This is the lower body panel round the rear end of an indoor mobile robot, 100 a year. Datum: the robot's centre on the floor, x to the rear, y to one side, z up.

- Outside shape: body 1900 x 900 mm with 100 mm corner radii, from z = 40 to 220.
- Side panels meet it at x = 460, above wheel openings that run from x = 335 to 585 and up to z = 200, with 15 mm corners.
- An inner steel ledge at z = 218 to 220 carries it.
- A rubber bumper wraps round it, with M5 threads at z = 52.5: x = 630 and 800 on both sides, y = 0 and ±250 at the rear. Its 4 mm lead enters at x = 760 on the +y side.
- A charging block sits on the rear face, with M5 screws at y = ±80, z = 115 and 165.
- The block's live nuts, 15 mm across, poke through at y = ±38, z = 140, and need 8 mm of air.

One sheet can go right round the end, so I avoid seams at the corners. The panel is 2 mm DC01, about 1.8 m long when flat. All holes are laser cut in the flat, then the two corners are rolled to 100 mm outside, and it is welded to the ledge and powder coated.

The ends stop at x = 460, over the wheel openings. Only a strip 20 mm high is left there, so each seam to a side panel is just that long.

Seven 5.5 mm holes let the bumper be screwed on from inside, and a 10 mm hole passes its lead. The live nuts get 34 mm holes, which leaves 9.5 mm of air round them.

Two millimetres of sheet is too thin for a sound M5 thread. The charging block's four holes are therefore 6.4 mm, for clinch nuts, and the block can be changed from outside.

The part in OpenSCAD (millimetres):

```openscad
// Rear skirt.

$fn = 96;

LENGTH = 1900;
WIDTH = 900;
CORNER_R = 100;
END_X = LENGTH / 2;
SIDE_Y = WIDTH / 2;
GROUND_CLEARANCE = 40;
SKIN = 2;
SLOT_LOW = 220;
OPENING_X = 460;
OPENING_LENGTH = 250;
OPENING_TOP = 200;
OPENING_R = 15;
BUMPER_HIGH = 25;
BUMPER_Z = GROUND_CLEARANCE + BUMPER_HIGH / 2;
END_BUMPER_SCREWS_X = [630, 800];
END_BUMPER_SCREWS_Y = [-250, 0, 250];
END_LEAD_X = 760;
CHARGE_Z = 140;
CHARGE_PITCH = 76;
CHARGE_SCREW_PITCH = [160, 50];
CLEAR_M5 = 5.5;
eps = 1;

// Upright faces: x runs along the face, y points up and z points out.
module near() translate([0, -SIDE_Y, 0]) rotate([90, 0, 0]) children();
module far() translate([0, SIDE_Y, 0]) rotate([90, 0, 180]) children();
module rear() translate([END_X, 0, 0]) rotate([90, 0, 90]) children();

module through_skin()
    translate([0, 0, -SKIN - eps])
        linear_extrude(SKIN + 2 * eps) children();

module pierce(d, points)
    through_skin()
        for (p = points) translate(p) circle(d = d);

module window(size, r)
    through_skin()
        offset(r = r) square([size[0] - 2 * r, size[1] - 2 * r], center = true);

// Plan of the end at +x, from start_x to the rounded corners.
module end_outline(start_x, r) {
    corner_y = SIDE_Y - CORNER_R;
    hull() {
        for (s = [1, -1])
            translate([END_X - CORNER_R, s * corner_y]) circle(r, $fn = 360);
        translate([start_x, -corner_y - r]) square([1, 2 * (corner_y + r)]);
    }
}

module wheel_openings() {
    size = [OPENING_LENGTH, 2 * OPENING_TOP];
    near() translate([OPENING_X, 0, 0]) window(size, OPENING_R);
    far() translate([-OPENING_X, 0, 0]) window(size, OPENING_R);
}

// The lower shell round the end at +x; its seams lie over the wheel openings.
module end_band()
    difference() {
        translate([0, 0, GROUND_CLEARANCE])
            linear_extrude(SLOT_LOW - GROUND_CLEARANCE)
                difference() {
                    end_outline(OPENING_X, CORNER_R);
                    end_outline(OPENING_X - eps, CORNER_R - SKIN);
                }
        wheel_openings();
        near() pierce(CLEAR_M5, [for (x = END_BUMPER_SCREWS_X) [x, BUMPER_Z]]);
        far() pierce(CLEAR_M5, [for (x = END_BUMPER_SCREWS_X) [-x, BUMPER_Z]]);
        rear() pierce(CLEAR_M5, [for (y = END_BUMPER_SCREWS_Y) [y, BUMPER_Z]]);
        far() pierce(10, [[-END_LEAD_X, BUMPER_Z]]);
    }

module rear_skirt()
    difference() {
        end_band();
        rear() {
            pierce(34, [for (s = [1, -1]) [s * CHARGE_PITCH / 2, CHARGE_Z]]);
            // for M5 clinch nuts
            pierce(6.4, [for (i = [1, -1], j = [1, -1])
                [i * CHARGE_SCREW_PITCH[0] / 2, CHARGE_Z + j * CHARGE_SCREW_PITCH[1] / 2]]);
        }
    }

rear_skirt();
```
